The closing spring of a bottle gripper pushes against this post, which hangs from a 5 mm steel plate with a 6 mm hole. The spring's round cap lies against the post with a half-round groove 7.5 mm wide, and rocks on it by less than 1° at each stroke. Measured down from the plate's underside, the cap is centred at 20 mm and spans 5.3 to 34.7 mm; it must not slip off the lower end. The push is up to 135 N, square to the post. Below the cap there is free room to 40 mm, and above the plate 20 mm is free. The post is rinsed with water up to 60 °C, and 400 are made a year.

The post is a cantilever, so its root decides. The shank is 7.4 mm, which fits the 7.5 mm groove with room to rock. At the end of the root piece it sees 135 N × 15.5 mm / 39.8 mm³ = 53 MPa.

The root is a hexagon, 10 mm across flats and 4.5 mm high. It gives a broad seat against the plate and an edge to weld round, and it ends 0.8 mm above the cap. A 5.97 mm stud in the plate's hole only locates the post for welding. It stands 9 mm out on top and carries nothing there.

At the lower end a 9.5 mm head, 2.4 mm thick, starts 34.8 mm down, just past the cap, and keeps it on.

Head and shank are both smaller than the hexagon, so the whole post is turned from 10 mm hexagon bar. I use 304, which welds to the plate and needs no coating.

CAD program (build123d, mm):

```python
"""Anchor post."""

from build123d import *

SLIP = 0.03
LEAD = 0.3  # lead-in chamfers
ANCHOR_D, ANCHOR_L, ANCHOR_HEAD_D, ANCHOR_HEAD_H = 7.4, 30.3, 9.5, 2.4
HEX_AF, HEX_H = 10, 4.5  # welded to the plate's underside
ANCHOR_STUD_D, ANCHOR_STUD = 6, 14


def outline(corners):
    """A face from corners (x, y, radius)."""
    with BuildSketch(mode=Mode.PRIVATE) as sketch:
        with BuildLine():
            Polyline([c[:2] for c in corners], close=True)
        make_face()
        for x, y, radius in corners:
            if radius:
                fillet(corner(sketch, x, y), radius)
    face = sketch.face()
    return face if face.normal_at().Z > 0 else -face


def corner(sketch, x, y):
    return sketch.vertices().sort_by_distance((x, y, 0))[0]


def stepped(*steps, start=0):
    """Half section of a turned piece, from z = start upward: (diameter, length), or (diameter, length, end diameter) for a cone."""
    points, z = [(0, start)], start
    for d, length, *end in steps:
        points += [p for p in [(d / 2, z)] if p != points[-1]]
        z += length
        points.append(((end[0] if end else d) / 2, z))
    return Plane.XZ * outline([(r, h, 0) for r, h in points + [(0, z)]])


def rims(part, *circles):
    """The round edges (diameter, z) of a piece."""
    return [e for e in part.edges().filter_by(GeomType.CIRCLE) for d, z in circles
            if abs(e.radius - d / 2) < 1e-3 and abs(e.arc_center.Z - z) < 1e-3 and abs(e.normal().Z) > 0.999]


foot, stud = -HEX_H - ANCHOR_L - ANCHOR_HEAD_H, ANCHOR_STUD_D - SLIP
with BuildPart() as part:
    revolve(stepped((ANCHOR_HEAD_D, ANCHOR_HEAD_H), (ANCHOR_D, ANCHOR_L + HEX_H), (stud, ANCHOR_STUD), start=foot), Axis.Z)
    with BuildSketch():
        RegularPolygon(HEX_AF / 2, 6, major_radius=False)
    extrude(amount=-HEX_H)
    chamfer(rims(part, (stud, ANCHOR_STUD)), LEAD)

result = part.part
```
